We need a cross member for the free end of a welded pedestal arm. Two upright steel cheeks, 12.7 mm thick and 154.6 mm apart inside, carry a top plate on their upper edges.

Measured from the cheeks' free end and the top plate's underside:
- A sloping bottom plate between the cheeks ends 57 mm from the free end. There it lies 82 to 88 mm down.
- The cheeks' lower edge lies 104 mm down. It starts to round off 32 mm from the end.

The member must stand between those two points and keep the cheeks square to each other. A beam on top twists the arm with up to 2.5 kN m. The arm stands in a dry factory hall. 300 a year.

The twist tries to push the cheeks out of square, so this is a shear panel: a flat plate across the full 154.6 mm. If it took the whole 2.5 kN m, the shear stress would be 2.5 million / (2 x 155 x 96) / 6.35 = 13 MPa. Beside the 30 mm hole only 66 mm of the height is left, and it rises to 13.2 x 96 / 66 = 19 MPa. Thickness is therefore no problem, and 6.35 mm mild steel welds easily to the cheeks.

It is 96 mm high. That covers the end of the bottom plate, 88 mm down, and leaves 8 mm to the cheeks' lower edge for a fillet weld. The plate stands 50 mm in from the free end, clear of the rounding. It has one 30 mm hole, 44 mm below the top.

The outline is a plain rectangle, laser cut. It needs no bend and no machining, and it is painted with the weldment.

The model, in build123d:

```python
"""Pedestal rib.

The origin lies at the pedestal's foot, midway between the cheeks; z is up, and y runs out along the arm.
The cheeks' free end is at y = 1560, and the top plate's underside at z = 342.12.
"""

from build123d import *

FAR = Vector(0, 1, 0)
NEAR = -FAR
CUT = Mode.SUBTRACT


def both(half, middle=0):
    return [middle - half, middle + half]


WEB = 6.35
PLATE = 12.7
BEAM_Z = 368
SOLE_T = 10
SADDLE_T = 15.88
PEDESTAL_W, PEDESTAL_H = 180, BEAM_Z - SOLE_T - SADDLE_T
INSIDE_W = PEDESTAL_W - 2 * PLATE
RIB_Y = 1510


def driven(points, way):
    return [(p, way) for p in points]


def pins(seats, d, start, end, mode=Mode.ADD):
    """A cylinder on each (point, way), from start to end along the way."""
    with Locations(*(Plane(Vector(p) + way * (start + end) / 2, z_dir=way).location for p, way in seats)):
        Cylinder(d / 2, abs(end - start), mode=mode)


def holes(points, way, d, start, end):
    pins(driven(points, way), d, start, end, CUT)


def outline(corners):
    """A polygon through (u, v) or (u, v, corner radius)."""
    with BuildSketch() as shape:
        Polygon(*(c[:2] for c in corners), align=None)
        for u, v, radius in (c for c in corners if len(c) > 2 and c[2]):
            fillet(shape.vertices().sort_by_distance((u, v, 0))[0], radius)
    return shape.sketch


def oblong(u, v, radius=0):
    """The corners of a rectangle between pairs of limits."""
    return [(u[0], v[0], radius), (u[1], v[0], radius), (u[1], v[1], radius), (u[0], v[1], radius)]


def plate(plane, corners, thickness, mode=Mode.ADD):
    """An outline on a plane, extruded along the plane's normal."""
    extrude(plane * outline(corners), thickness, dir=plane.z_dir, mode=mode)


def facing(y):
    """The plane at y, with x and z as its axes; its normal points to the near end."""
    return Plane.XZ.offset(-y)


with BuildPart() as piece:
    plate(facing(RIB_Y), oblong(both(INSIDE_W / 2), (PEDESTAL_H - 96, PEDESTAL_H)), WEB)
    holes([(0, RIB_Y, PEDESTAL_H - 44)], NEAR, 30, 0, WEB)

result = piece.part
```
